This is the underbody of a folding quadcopter, 200,000 a year. Heights are from the floor, y runs forward from the middle. Four arms turn on it about vertical axes: at (±23.5, 38) with their undersides at 25 mm, and at (±23, -38.5) with undersides at 5 mm. Their hubs are 11.6 mm across, with bores of 7.8 mm that narrow to 5.4 mm from 4.1 mm up. Each arm folds 113° inward from 31° off sideways, with stops, and a hard landing puts 390 N·mm of bending into a pivot. An upper shell meets it at 32 mm in front and 12 mm behind y = -21. A camera pod with 3.2 mm trunnions tilts about y 65, height 13.5, and sweeps 10.3 mm round that axis. A battery 28.2 mm wide slides in from the tail, its underside at 4.7 mm. Under it hangs a latch paddle, 19.4 mm across its ears, which reach down to 1 mm and must catch at y -49.7. A spring leaf 24 mm long beside each hub holds its arm open or folded. All else is fitted from above, but for ten screws from below: four up the pivots, four more into the upper shell and two into a bridge over the camera.

So many seats in one piece call for injection moulding, and ABS is tough enough for a body that lands on its belly. I keep everything open upward or downward, so the mould needs no slides: the trunnions drop into slots from above, and the arms onto posts.

Each post is 7.6 mm across for 1.6 mm and then 5.2 mm up to 6.8 mm, to suit the stepped bore, on a 9.4 mm thrust pad. The landing moment becomes about 85 N at the upper journal and would bend a free post to some 23 MPa at its step. So the top has a 3.2 mm nest for a boss of the upper shell, and a hole for a screw through both.

Walls are 1.1 mm. Those round each arm's slot are also its stops. Cross ribs guide the battery, and moulded feet keep the belly 3.5 mm off the floor.

The model, in CadQuery:

```python
"""Lower shell."""

import math
import cadquery as cq

WALL = 1.1
THIN = 1.0  # wall behind a leaf's ends; also sizes some cuts
RIB = 1.2  # free-standing ribs and tabs
DRAFT = 0.75
PLAY = 0.1  # a side, between mouldings that run or nest
TOUCH = 0.05  # at stops and round trapped parts
BOSS_D, PILOT_D, CLEAR_D, WELL_D, PILOT_DEEP = 3.6, 1.3, 1.9, 3.7, 5.6  # for 1.7 tapping screws
SMALL_BOSS_D = 3.2
SMALL_PILOT_D = 1.1
BELLY, REAR_ARM_Z, FRONT_ARM_Z = 3.5, 5, 25
ARM_SLOT, ARM_LIFT = 7, 0.4  # seam above, and floor below, an arm's underside
REAR_SEAM, FRONT_SEAM = REAR_ARM_Z + ARM_SLOT, FRONT_ARM_Z + ARM_SLOT
FLOOR, LEDGE = REAR_ARM_Z - ARM_LIFT, FRONT_ARM_Z - ARM_LIFT  # inner floors of the belly and of the front shoulders
CHIN = LEDGE - WALL
SEAM_STEP = (-21.5, -20.5)  # y of the foot and of the top of the step in the seam
FRONT_PIVOT, REAR_PIVOT = (23.5, 38), (23, -38.5)
ARM_ANGLE = 31
FOLD = 113
TILT_AT = (65, 13.5)
WAIST = 22.2
HAUNCH = [(31.4, -29.8, 4), (28.2, -52.4, 5.5), (18.9, -54.6, 1), (0, -57.6, 15)]
SHOULDER = [(11.3, 81.5, 5), (20.3, 74.6, 5), (26.8, 66, 2), (28.7, 61, 2), (29.3, 46, 6), (28.6, 27.5, 1), (19, 5.7, 0)]
TUB = [  # height, outline from the cheeks to the end of the waist, inset of the rear shoulders
    (BELLY, [(14.3, 70.5, 2), (14.5, 22, 3), (18.4, 13, 3), (18.4, -22.8, 0.5)], 1.2),
    (5.5, [(15.5, 72, 2.5), (15.7, 22.5, 3), (19.8, 13.5, 3), (19.8, -22.4, 0.5)], 0.1),
    (REAR_SEAM, [(15.7, 72.5, 2.5), (15.9, 22.6, 3), (20.4, 13.6, 3), (20.4, -22.3, 0.5)], 0),
    (FRONT_SEAM + 1, [(16.3, 74, 2.5), (16.5, 23, 3), (22.3, 14, 3), (22.3, -22.3, 0.5)], -0.3),
]
TRAY = [(CHIN, 1.2), (26, 0.1), (FRONT_SEAM + 1, 0)]  # height, and inset from the shoulder's outline
BAY = (-10.4, 10.4, 54, 76.5)  # the camera's bay
LINK_SLOT, SPRING_SLOT, BAY_SLOT_Z = (7.6, 9.6, 51.5, 54.6), (-10.4, -9.2, 51.5, 54.6), 15  # in the bay's rear wall
FOOT_X, FOOT_W, FEET = 11.5, 1.8, [(44, 9), (-47.5, 12)]  # y and length of each pair
BELLY_RIBS, BELLY_RIB_PITCH, BELLY_RIB_Y, BELLY_RIB_H = 9, 3, (-29, 22), 0.6
BELLY_VENTS, BELLY_VENT, BELLY_VENT_PITCH, BELLY_VENT_Y = 5, (1.2, 9), 3, 45
LATCH_NOTCH, LATCH_LUG, LATCH_LUG_TOP = (-10.8, 10.8, -60, -31.3), (7.4, FOOT_X, -52.7, -49.9), 1.9  # the lugs are toes of the rear feet
GUIDE_RIB_Y, GUIDE_RIB_TOP = (-18, -3, 11), 9.5  # cross ribs that guide the battery
BOARD_REST, BOARD_DOWEL, BOARD_DOWEL_D = (12.4, 15.2), (13.2, 33.2), 1.5  # carry and locate the main board
BULKHEAD, CONTACT_Z, BUTTRESS, BUTTRESS_TOP = (-9.5, 9.5, 19.4, 20.6), 7, (5, 6.2, 20, 23.5), 14
FRONT_SCREW, REAR_SCREW, BRIDGE_SCREW, TUNNEL_SCREW = (23.3, 54), (21.2, -49.4), (20.3, 63), (9.5, 21.8)
FRONT_SCREW_SEAT, FRONT_WELL_TOP, BOSS_NEST = 28.6, 30.6, 0.6
WELL_WEB, WELL_WEB_ANGLE = (0, 5, -2, 2), -77  # ties a rear screw's well to the tail wall
FLOW_CAMERA_Y, FLOW_CAMERA, FLOW_LENS = 33, (8, 3.4), (5, 1)  # downward camera: side and height, lens across and long
WIFI_Z = 11
WIFI_SCREWS = [(-9, 27), (9, 47)]
HUB_D, THRUST_D, LEAD_IN = 11.6, 9.4, 0.3
JOURNAL_D, JOURNAL_H, POST_D, POST_H = 7.6, 1.6, 5.2, 6.8  # the stepped post that an arm turns on; heights are from the arm's underside
PIVOT_NEST = (3.2, 0.8)
FORK_X, FORK_GAP, FORK_H = {1: 17.9, -1: 13.4}, 2.8, {1: 2.4, -1: 4}  # pegs that keep an arm's leads away from its pivot and the seam
LEAF_L = 24
LEAF_T = 1.3
LEAF_END_T = 0.9
LEAF_SPAN = 22
LEAF_X = -HUB_D / 2 - PLAY  # the middle of its face toward the hub, from the pivot
LEAF_POCKET = (LEAF_X - LEAF_T, LEAF_X - LEAF_T + LEAF_END_T + 2 * PLAY, -LEAF_L / 2 - PLAY, LEAF_L / 2 + PLAY)
SLOT_MOUTH = [(-2, 8), (-4.7, 8.5), (LEAF_POCKET[1], 10)]
STOP_FROM, STOP_TO, FOLDED_STOP_FROM = 4, 16, 11  # along the arm
FRONT_SLOT_REACH, REAR_SLOT_REACH = 30, 17
ARM_W = 10
ARM_OFFSET = 0.6
BOARD_Z, BOARD_T = 29, 1.0
TUNNEL_Y = (-51.5, 14)
TUNNEL_ROOF = 17
PACK = [(14.1, 18.2, 1), (14.1, -55, 1), (0, -56.9, 11)]
PACK_GAP = 0.3
CONTACT = (9.2, 3.6)
TRUNNION_D = 3.2
BRIDGE_SEAT = CHIN + 1.5
LAMP_Z = 29.1
LAMP_FACE = (13, 4.4)
LAMP_POST = (6.6, 7.8, 77.4, 78.6)
NOSE = SHOULDER[0][1]
FAR = 60  # reach of cutters that run right through


def lean(height, draft=DRAFT):
    return abs(height) * math.tan(math.radians(draft))


def polar(length, angle, across=0):
    """The point that far along the angle, and across to its left."""
    a = math.radians(angle)
    return (length * math.cos(a) - across * math.sin(a), length * math.sin(a) + across * math.cos(a))


def flipped(points, x=1, y=1):
    return [(x * p[0], y * p[1], *p[2:]) for p in points]


def both(half):
    """A whole outline from its right half."""
    return [*half, *flipped([p for p in half[::-1] if p[0]], -1)]


def pair(*points):
    return [(side * x, y) for x, y in points for side in (1, -1)]


def corners(box, x=0, y=0):
    return [(x + box[0], y + box[2]), (x + box[1], y + box[2]), (x + box[1], y + box[3]), (x + box[0], y + box[3])]


def grown(box, by):
    return (box[0] - by, box[1] + by, box[2] - by, box[3] + by)


def centred(width, length, x=0, y=0):
    return (x - width / 2, x + width / 2, y - length / 2, y + length / 2)


def outline(points, z=0, inset=0):
    """The wire through the corners, at height z, drawn in by inset, each corner blended."""
    spots, count = [cq.Vector(p[0], p[1], 0) for p in points], len(points)
    turn = math.copysign(1, sum(spots[k - 1].cross(spots[k]).z for k in range(count)))
    inward = [cq.Vector(0, 0, turn).cross(spots[k] - spots[k - 1]).normalized() for k in range(count)]
    up = cq.Vector(0, 0, z)
    spots = [p + (a + b) * (inset / (1 + a.dot(b))) + up for p, a, b in zip(spots, inward, inward[1:] + inward[:1])]
    blends = [p[2] if len(p) > 2 else 0 for p in points]
    sides = []
    for k in range(count):
        run = spots[k] - spots[k - 1]
        step = run.normalized() * min(1, 0.9 * run.Length / (blends[k - 1] + blends[k] or 1))
        sides.append((spots[k - 1] + step * blends[k - 1], spots[k] - step * blends[k]))
    edges = []
    for k, (start, end) in enumerate(sides):
        edges.append(cq.Edge.makeLine(start, end))
        if blends[k]:
            edges.append(cq.Edge.makeBezier([end, spots[k], sides[(k + 1) % count][0]]))
    return cq.Wire.assembleEdges(edges)


def prism(points, root, tip, draft=DRAFT):
    """A drafted rib or pocket: it has this outline at its tip and grows toward its root."""
    return cq.Solid.makeLoft([outline(points, tip), outline(points, root, -lean(root - tip, draft))], True)


def slab(points, start, end):
    return cq.Workplane("XY", origin=(0, 0, start)).polyline(points).close().extrude(end - start)


def posts(places, d, root, tip, draft=DRAFT):
    """Round bosses or holes, d across at the tip and growing toward the root."""
    way = cq.Vector(0, 0, math.copysign(1, tip - root))
    foot = d / 2 + lean(root - tip, draft)
    return cq.Compound.makeCompound(
        [cq.Solid.makeCone(foot, d / 2, abs(tip - root), cq.Vector(x, y, root), way) for x, y in places]
    )


def pins(places, d, start, end):
    return cq.Workplane("XY", origin=(0, 0, start)).pushPoints(places).circle(d / 2).extrude(end - start)


HINGES = [(side, ahead, *pivot, z) for side in (1, -1) for ahead, pivot, z in ((1, FRONT_PIVOT, FRONT_ARM_Z), (-1, REAR_PIVOT, REAR_ARM_Z))]
PACK_BAY = PACK[0][0] + PACK_GAP


def at_hinge(points, hinge):
    """An outline about the front right pivot, carried to this hinge."""
    side, ahead, x, y, _ = hinge
    return [(side * (x + p[0]), y + ahead * p[1]) for p in points]


def below_seam():
    step = [(SEAM_STEP[1], FRONT_SEAM), (SEAM_STEP[0], REAR_SEAM)]
    points = [(2 * FAR, FRONT_SEAM), *step, (-2 * FAR, REAR_SEAM), (-2 * FAR, -FAR), (2 * FAR, -FAR)]
    return cq.Workplane("YZ").polyline(points).close().extrude(FAR, both=True)


def arm_slot(hinge):
    """Where an arm sweeps: its two stops, and the way to the detent leaf."""
    reach = FRONT_SLOT_REACH if hinge[1] > 0 else REAR_SLOT_REACH
    outer, inner, folded = ARM_OFFSET + ARM_W / 2 + TOUCH, ARM_OFFSET - ARM_W / 2 - TOUCH, ARM_ANGLE - FOLD
    back, end, span = LEAF_X - LEAF_T - 2 * THIN, polar(reach, folded, inner), LEAF_SPAN / 2
    leaf = [*SLOT_MOUTH, (LEAF_POCKET[1] - 2 * PLAY, span), (back, span), (back, -span), (-4, -span)]
    return at_hinge([polar(STOP_TO, ARM_ANGLE, outer), polar(STOP_FROM, ARM_ANGLE, outer), *leaf, polar(FOLDED_STOP_FROM, folded, inner), end, (STOP_TO, end[1])], hinge)


def slot_walls(hinge):
    """The walls round an arm's slot, with the seats for the ends of its leaf."""
    reach = FRONT_SLOT_REACH if hinge[1] > 0 else REAR_SLOT_REACH
    outer, inner, folded = ARM_OFFSET + ARM_W / 2 + WALL + PLAY, ARM_OFFSET - ARM_W / 2 - WALL - 2 * PLAY, ARM_ANGLE - FOLD
    back, seat, end = LEAF_POCKET[0] - THIN, LEAF_POCKET[3] + RIB, polar(reach + WALL, folded, inner)
    leaf = [(SLOT_MOUTH[1][0] + LEAD_IN, SLOT_MOUTH[2][1]), (LEAF_POCKET[1] + RIB + 2 * THIN * (hinge[1] < 0), seat), (back, seat), (back, -seat)]
    return at_hinge([polar(STOP_TO, ARM_ANGLE, outer), polar(STOP_FROM, ARM_ANGLE, outer + 0.5), *leaf, polar(seat - 0.5, folded, inner), end, (STOP_TO, end[1])], hinge)


def camera_bay(wall):
    return prism(corners(grown(BAY, wall * RIB / WALL)), 0, LEDGE + WALL, 0.6)


def lower_skin(wall=0):
    """The lower shell as a solid, or the room that lies a wall inside it."""
    rings = []
    for k, (z, front, inset) in enumerate(TUB):
        rear = [(x - inset * (x > 0), y + inset * (y < REAR_PIVOT[1]), blend) for x, y, blend in HAUNCH]
        rings.append(outline(both(front + rear), z + wall * (1, 0.5, 0, 1)[k], wall))
    skin = cq.Workplane(obj=cq.Solid.makeLoft(rings, True))
    tray = cq.Solid.makeLoft([outline(both(SHOULDER), z + wall * (1, 0.5, 1)[k], inset + wall) for k, (z, inset) in enumerate(TRAY)], True)
    if wall:
        return skin.cut(camera_bay(wall)).union(tray)
    return skin.union(tray).cut(camera_bay(0))


def lower_notches(shell):
    """All that is cut into the lower shell from its seam."""
    for hinge in HINGES:
        floor = hinge[4] - ARM_LIFT
        shell = shell.cut(prism(arm_slot(hinge), floor + ARM_SLOT + 2, floor))
    shell = shell.cut(prism(corners((-PACK_BAY, PACK_BAY, -FAR - 5, TUNNEL_Y[0])), REAR_SEAM + 1, FLOOR))
    for slot in (LINK_SLOT, SPRING_SLOT):
        shell = shell.cut(prism(corners(slot), LEDGE + 2, BAY_SLOT_Z))
    y, z = TILT_AT
    r = TRUNNION_D / 2 + PLAY
    for side in (1, -1):
        shell = shell.cut(
            cq.Workplane("YZ", origin=(side * (BAY[1] - 0.5), y, z))
            .polyline(both([(r + out, up) for out, up in ((0, 0), (2 * PLAY, LEDGE - THIN - z), (3 * THIN / 2, LEDGE + THIN - z))]))
            .threePointArc((0, -r), (r, 0))
            .close()
            .extrude(side * (WALL + 1.2))
        )
    return shell.cut(prism(corners(centred(LAMP_FACE[0] + 2 * PLAY, 3 * WALL, y=NOSE)), FRONT_SEAM + 1, FRONT_SEAM - LAMP_FACE[1] - 2 * PLAY))


def pivots(z):
    """The two pivots at that height."""
    return [(side * x, y) for side, _, x, y, level in HINGES if level == z]


def make_room():
    room = lower_skin(WALL)
    for hinge in HINGES:
        room = room.cut(prism(slot_walls(hinge), hinge[4] - ARM_LIFT - 0.5, hinge[4] + ARM_SLOT + 3 * (hinge[1] > 0)))
    # Wells for the shell screws, and ribs that carry the board and guide the battery
    room = (
        room.cut(posts(pair(FRONT_SCREW), WELL_D + 2 * WALL, CHIN, FRONT_WELL_TOP))
        .cut(posts(pair(BRIDGE_SCREW), WELL_D + 2 * WALL, CHIN, BRIDGE_SEAT + WALL))
        .cut(posts(pair(REAR_SCREW), WELL_D + 2 * WALL, BELLY, REAR_SEAM + 1))
    )
    web = [polar(along, WELL_WEB_ANGLE, across) for along, across in corners(WELL_WEB)]
    web = [(REAR_SCREW[0] + x, REAR_SCREW[1] + y) for x, y in web]
    rest = corners((*BOARD_REST, BOARD_DOWEL[1] - BOARD_DOWEL_D / 2 - TOUCH, BOARD_DOWEL[1] + BOARD_DOWEL_D / 2 + TOUCH))
    for side in (1, -1):
        room = room.cut(prism(flipped(web, side), BELLY, REAR_SEAM + 1))
        room = room.cut(prism(flipped(rest, side), BELLY, BOARD_Z, 0.55))
        for y in GUIDE_RIB_Y:
            room = room.cut(prism(flipped(corners((PACK_BAY + PLAY, WAIST, y - RIB / 2, y + RIB / 2)), side), BELLY, GUIDE_RIB_TOP))
    return room


def make_lower_shell():
    shell = lower_notches(lower_skin().cut(make_room()).intersect(below_seam()))

    # Pivot posts on their thrust pads, pockets for the leaves, and forks for the front arms' leads
    pad, pin, post, nest = THRUST_D / 2, JOURNAL_D / 2, POST_D / 2, PIVOT_NEST[0] / 2
    foot = [(0, -ARM_LIFT), (pad, -ARM_LIFT), (pad, -TOUCH), (pin + lean(JOURNAL_H), -TOUCH), (pin, JOURNAL_H - LEAD_IN), (pin - LEAD_IN, JOURNAL_H), (post + lean(POST_H - JOURNAL_H), JOURNAL_H)]
    top = [(post, POST_H - LEAD_IN), (post - LEAD_IN, POST_H), (nest, POST_H), (nest, POST_H - PIVOT_NEST[1]), (0, POST_H - PIVOT_NEST[1])]
    for hinge in HINGES:
        side, ahead, x, y, z = hinge
        shell = shell.union(
            cq.Workplane("YZ", origin=(side * x, y, z)).polyline(foot + top).close().revolve(360, (0, 0), (0, 1))
        )
        shell = shell.cut(prism(at_hinge(corners(LEAF_POCKET), hinge), z + ARM_SLOT + 1, z - ARM_LIFT, 0.5))
        if ahead > 0:
            for way in (1, -1):
                peg = centred(RIB, WALL, side * (FORK_X[1] + way * (FORK_GAP + RIB) / 2), y - LEAF_POCKET[3] - RIB + WALL / 2)
                shell = shell.union(slab(corners(peg), FRONT_SEAM, FRONT_SEAM + FORK_H[1]))
    dowels = pins(pair(BOARD_DOWEL), BOARD_DOWEL_D, BOARD_Z, BOARD_Z + BOARD_T + 2 * LEAD_IN)
    shell = shell.union(dowels.faces(">Z").edges().chamfer(LEAD_IN))

    # Bulkhead for the battery contacts, bosses, and the downward camera's pocket
    shell = (
        shell.union(prism(corners(BULKHEAD), FLOOR, TUNNEL_ROOF))
        .cut(prism(corners(centred(CONTACT[0] - 2 * THIN + 2 * PLAY, 3 * THIN, y=sum(BULKHEAD[2:]) / 2)), TUNNEL_ROOF + 1, CONTACT_Z))
        .union(posts(pair(TUNNEL_SCREW), BOSS_D, FLOOR, TUNNEL_ROOF))
        .cut(pins(pair(TUNNEL_SCREW), PILOT_D, TUNNEL_ROOF, TUNNEL_ROOF - PILOT_DEEP))
        .union(posts(WIFI_SCREWS, SMALL_BOSS_D, FLOOR, WIFI_Z))
        .cut(pins(WIFI_SCREWS, SMALL_PILOT_D, WIFI_Z, WIFI_Z - PILOT_DEEP))
    )
    shell = shell.union(
        cq.Workplane("XY", origin=(0, FLOW_CAMERA_Y, FLOOR))
        .rect(FLOW_CAMERA[0] + 2 * (RIB + PLAY), FLOW_CAMERA[0] + 2 * (RIB + PLAY))
        .rect(FLOW_CAMERA[0] + 2 * PLAY, FLOW_CAMERA[0] + 2 * PLAY)
        .extrude(FLOW_CAMERA[1] / 2)
    )
    for side in (1, -1):
        shell = shell.union(prism(flipped(corners(LAMP_POST), side), LEDGE, LAMP_Z))
        shell = shell.union(prism(flipped(corners(BUTTRESS), side), FLOOR, BUTTRESS_TOP))

    # Ribbed belly, feet, vents and windows
    shell = shell.union(
        cq.Workplane("XY", origin=(0, sum(BELLY_RIB_Y) / 2, BELLY))
        .rarray(BELLY_RIB_PITCH, 1, BELLY_RIBS, 1)
        .slot2D(BELLY_RIB_Y[1] - BELLY_RIB_Y[0], RIB, 90)
        .extrude(-BELLY_RIB_H)
    )
    for y, length in FEET:
        shell = shell.union(
            cq.Workplane("XY").pushPoints(pair((FOOT_X, y))).slot2D(length, FOOT_W, 90).extrude(BELLY, taper=-3)
        )
    for side in (1, -1):
        shell = shell.union(slab(flipped(corners(LATCH_LUG), side), 0, LATCH_LUG_TOP))
    # Lets the battery's paddle through the belly, down to the lugs that it catches on
    shell = shell.cut(prism(corners(LATCH_NOTCH), FLOOR + 1, LATCH_LUG_TOP))
    shell = shell.cut(
        cq.Workplane("XY", origin=(0, BELLY_VENT_Y, BELLY))
        .rarray(BELLY_VENT_PITCH, 1, BELLY_VENTS, 1)
        .slot2D(BELLY_VENT[1], BELLY_VENT[0], 90)
        .extrude(WALL)
    )
    shell = shell.cut(pins([(0, FLOW_CAMERA_Y)], FLOW_LENS[0] + 2 * PLAY, BELLY, BELLY + WALL))

    # Screw holes from below
    shell = (
        shell.cut(posts(pair(FRONT_SCREW), WELL_D, CHIN - 1, FRONT_SCREW_SEAT))
        .cut(posts(pair(BRIDGE_SCREW), WELL_D, CHIN - 1, BRIDGE_SEAT))
        .cut(pins(pair(FRONT_SCREW), BOSS_D + 2 * PLAY, FRONT_WELL_TOP - BOSS_NEST, FRONT_WELL_TOP))
        .cut(posts(pair(REAR_SCREW), WELL_D, BELLY - 1, REAR_SEAM - WALL))
        .cut(pins(pair(FRONT_SCREW, BRIDGE_SCREW), CLEAR_D, CHIN, FRONT_WELL_TOP))
        .cut(pins(pair(REAR_SCREW), CLEAR_D, BELLY, REAR_SEAM))
    )
    for z in (FRONT_ARM_Z, REAR_ARM_Z):
        shell = shell.cut(pins(pivots(z), WELL_D, z - ARM_LIFT - WALL, z))
        shell = shell.cut(posts(pivots(z), CLEAR_D, z + POST_H, z))
    return shell


result = make_lower_shell()
```
